- Joins both rear wheel drives of an orchard vehicle and hangs them under its frame.
- Datum: the middle of the wheels' axis.
- Frame: two flat flanges, 315 to 375 mm out on each side, with undersides 129 mm above the axis.
- Wheel hubs: they sit on 10 mm end plates whose outer faces are 600 mm out.
- Gearboxes: centred 480 mm out, 120 mm wide, from 100 mm ahead to 85 mm behind the axis and up to 112 mm above it. Their feet are 84 mm below it, on 2 mm shims, with M10 threads on an 84 × 110 mm pattern. Each must find its own place on its shaft before it is tightened.
- The motors lie forward of the gearboxes, and go in from the front.
- Ribs 375 mm out take the wheels' torque to the frame.
- Load: 9 kN up at each wheel, 650 mm out, bumps included.
- Mud and wet grass; three a year.

The motors decide the section: it must be open toward the front. One sheet of 5 mm S235, folded three-sided and 1188 mm long, gives a floor of 210 mm for the gearbox feet, a back 220 mm high and a top of 160 mm that bolts under the frame. Laser and press brake need no tooling. The ends stop 6 mm short of the end plates' outer faces, which leaves a corner for the weld.

An open section twists easily, so the wheels' torque is left to the ribs. Bending is mild: 9 kN × 315 mm / 215 mm puts 13 kN into the top. Beside its 70 mm windows 90 × 5 mm remain, so the stress is about 29 MPa. That allows three windows each in floor, top and back, which save weight.

The gearbox holes are 13.5 mm for M10 bolts, so each box can settle on its shaft first. Welded, then powder coated.

CAD program (OpenSCAD, mm):

```openscad
// Axle housing.

$fn = 96;

BEND_R = 8;  // inside radius
CLEAR_10 = 11;
CLEAR_12 = 13.5;
SILL = 455;
BOLT_X = 335;
TYRE_D = 652;
AXLE_Z = TYRE_D / 2;
HUB_X = 600;
HOUSING_LOW = 235;
HOUSING_HALF = 105;
HOUSING_T = 5;
HOUSING_BOLTS = [-35, 55];
HOUSING_WINDOWS = [-225, 0, 225];
GEARBOX_X = 480;
GEARBOX_FEET = [for (x = [-42, 42], y = [-55, 55]) [x, y]];

low = HOUSING_LOW - AXLE_Z;
top = SILL - AXLE_Z;
half = HOUSING_HALF;
eps = 0.01;

function arc(centre, r, from, to, steps = 24) =
    [for (i = [0:steps]) let (a = from + (to - from) * i / steps)
        centre + r * [cos(a), sin(a)]];

// Section of the folded sheet, in y and z.
module section() {
    outer_r = BEND_R + HOUSING_T;
    lower = [half - outer_r, low + outer_r];
    upper = [half - outer_r, top - outer_r];
    lip = HOUSING_BOLTS[0] - 20;

    polygon(concat(
        [[-half, low]],
        arc(lower, outer_r, -90, 0),
        arc(upper, outer_r, 0, 90),
        [[lip, top], [lip, top - HOUSING_T]],
        arc(upper, BEND_R, 90, 0),
        arc(lower, BEND_R, 0, -90),
        [[-half, low + HOUSING_T]]
    ));
}

// Cutters through the sheet, upwards from z = 0.
module hole(diameter) {
    translate([0, 0, -eps])
        cylinder(d = diameter, h = HOUSING_T + 2 * eps);
}

module slot(length, width) {
    translate([0, 0, -eps])
        linear_extrude(HOUSING_T + 2 * eps)
            hull()
                for (x = [-1, 1] * (length - width) / 2)
                    translate([x, 0]) circle(d = width);
}

difference() {
    translate([6 - HUB_X, 0, 0])
        rotate([90, 0, 90])
            linear_extrude(2 * HUB_X - 12) section();

    for (x = [-BOLT_X, BOLT_X], y = HOUSING_BOLTS)
        translate([x, y, top - HOUSING_T]) hole(CLEAR_10);

    for (x = [-GEARBOX_X, GEARBOX_X], foot = GEARBOX_FEET)
        translate([x + foot[0], foot[1], low]) hole(CLEAR_12);

    for (x = HOUSING_WINDOWS) {
        translate([x, 0, low]) slot(180, 110);
        translate([x, (HOUSING_BOLTS[0] + HOUSING_BOLTS[1]) / 2, top - HOUSING_T])
            slot(180, 70);
        translate([x, half, (low + top) / 2])
            rotate([90, 0, 0]) slot(180, 110);
    }
}
```
